Each beater of a mixer needs a shaft that joins its wire loops to the drive; heights are from the top of the loops, two crossed strips 1.5 mm thick with 3.1 mm holes. The shaft hangs in a 5.5 mm hole, countersunk to 6 mm at the top, of a plate whose upper face is at 37 mm, so that the beaters come off together, and enters a spindle with a 5.12 mm guide bore from 43.7 to 56.1 mm and a 3.6 mm square socket for 5.4 mm above that, beyond which a 3.7 mm drilled hole runs on for 2.5 mm. A blade meets 16 N at 25 mm radius, centred 47.5 mm below the loops' top, in food and dishwater; 120,000 a year are wanted, two to a mixer.

Bending sets the thickness. The 16 N acts 91 mm below the guide bore, so a 5 mm shaft sees 16 × 91 / 12.3 = 118 MPa; soft 304 yields at about 215. The shaft is left without a groove there, since a notch would sit near the highest stress.

It hangs instead by an upset bead, 7 mm across and 1.2 mm high, that lies on the plate. The plate's hole leaves 0.25 mm a side, so only the spindle guides the shaft.

The tip is a 3.4 mm square, 6.5 mm long and tapered at the end to find its socket. At 0.4 N·m it carries 4.81 × 400 / 3.4³ = 49 MPa in shear. The other end steps down to a 3 mm pin, 3 mm long, that passes both strips for welding.

The bead is upset cold on 5 mm 304 wire. The pin is turned and the square milled: they keep only 36% and 59% of the wire's section, and 304 hardens too fast to be pressed down that far to a flat shoulder.

CAD program (CadQuery, mm):

```python
"""Beater shaft."""

import cadquery as cq

BOSS_Z = -42.5
BUSH_FLANGE = 2
END_FLOAT = 0.4
SPINDLE_Z = BOSS_Z - BUSH_FLANGE - END_FLOAT
SLEEVE_L = 37
GUIDE_L = 14
SQUARE = 3.4
SQUARE_L = 6.5
TIE_Z = -89
TIE_T = 2
SHAFT_D = 5
LOOP_Z = -124
STRIP_T = 1.5
LOOP_PIN = 3
BEAD_D, BEAD_H = 7, 1.2  # the shaft hangs in the tie plate by this upset bead

SQUARE_Z = SPINDLE_Z - SLEEVE_L + GUIDE_L - 0.8 - LOOP_Z
BEAD_Z = TIE_Z + TIE_T - LOOP_Z
BEAD = [
    (SHAFT_D / 2, BEAD_Z - 0.25),
    (SHAFT_D / 2 + 0.25, BEAD_Z),
    (BEAD_D / 2, BEAD_Z),
    (BEAD_D / 2, BEAD_Z + BEAD_H / 2),
    (SHAFT_D / 2, BEAD_Z + BEAD_H),
]
BEATER_SHAFT = [
    (0, -2 * STRIP_T),
    (LOOP_PIN / 2, -2 * STRIP_T),
    (LOOP_PIN / 2, 0),
    (SHAFT_D / 2, 0),
    *BEAD,
    (SHAFT_D / 2, SQUARE_Z + SQUARE_L - 1.5),
    (1.3, SQUARE_Z + SQUARE_L),
    (0, SQUARE_Z + SQUARE_L),
]

shaft = cq.Workplane("XZ").polyline(BEATER_SHAFT).close().revolve(360, (0, 0, 0), (0, 1, 0))
around_square = (
    cq.Workplane("XY", origin=(0, 0, SQUARE_Z))
    .circle(SHAFT_D)
    .rect(SQUARE, SQUARE)
    .extrude(SQUARE_L)
)

result = shaft.cut(around_square)
```
